When a robot arm loses power, a spring lifts a pin beside the motor shaft, and this wheel must catch on it from up to 2020 rpm. It sits round a 36 mm shaft between two 48 mm friction washers, which a spring clamps so that it slips at 5.6 N m. The pin stands 41 mm from the shaft's axis: its 8 mm body rises through the wheel's plane, while its 2.5 mm stem always stands there and must pass freely. The pin has to catch within a quarter of a turn, the wheel's own spin should stay small, and the axial room for it is 2 mm; 3,000 are made a year.

Four arms give a catch in every 90°. They end at a radius of 39.15 mm, 0.6 mm clear of the stem, and overlap the pin's body by about 2 mm. The 36.2 mm bore runs free on the shaft, since the washers alone pass the torque.

The clutch limits the steady force to 5.6 / 0.038 = 147 N, but the wheel's own spin, about 0.2 J, lands on a single arm. Each arm is therefore 3 mm wide at the tip and widens by 12° on each flank, so that it springs along its whole length. At 147 N the stress peaks near 100 MPa; an arm 3 mm wide throughout would see some 550 MPa where its root radius begins. Corners of 6 mm radius lead into the disc.

The wheel is flat, 1.5 mm thick, so it is laser cut from C45 sheet and hardened. Whether an arm stays elastic after a catch at full speed has to be tested.

The model, in CadQuery:

```python
"""Large brake star wheel."""

from math import hypot, radians, tan
import cadquery as cq

STAR_T, STAR_ARMS = 1.5, 4
PIN_STEM = 2.5

tail = 36  # shaft in the brake, and its thread
washer_d = 48
star_arm = (3, 12, 6)  # the star wheel's arms: width at the tip, taper of each flank, radius at the root
pin_r = 41  # to the brake pin

(wide, taper, root), tip = star_arm, pin_r - PIN_STEM / 2 - 0.6
foot = wide + 2 * tip * tan(radians(taper))

arm = (
    cq.Workplane("XY")
    .polyline([(0, -foot / 2), (tip, -wide / 2), (tip, wide / 2), (0, foot / 2)])
    .close()
    .extrude(STAR_T)
)
star = cq.Workplane("XY").circle(washer_d / 2 + 0.5).extrude(STAR_T)
for i in range(STAR_ARMS):
    star = star.union(arm.rotate((0, 0, 0), (0, 0, 1), 45 + i * 360 / STAR_ARMS))

star = (
    star.edges("|Z")
    .filter(lambda e: hypot(e.Center().x, e.Center().y) < tip - 2 and abs(e.Center().y) > 1)
    .fillet(root)
)
star = star.intersect(cq.Workplane("XY").circle(tip).extrude(STAR_T))
star = star.cut(cq.Workplane("XY").circle(tail / 2 + 0.1).extrude(STAR_T))

result = star
```
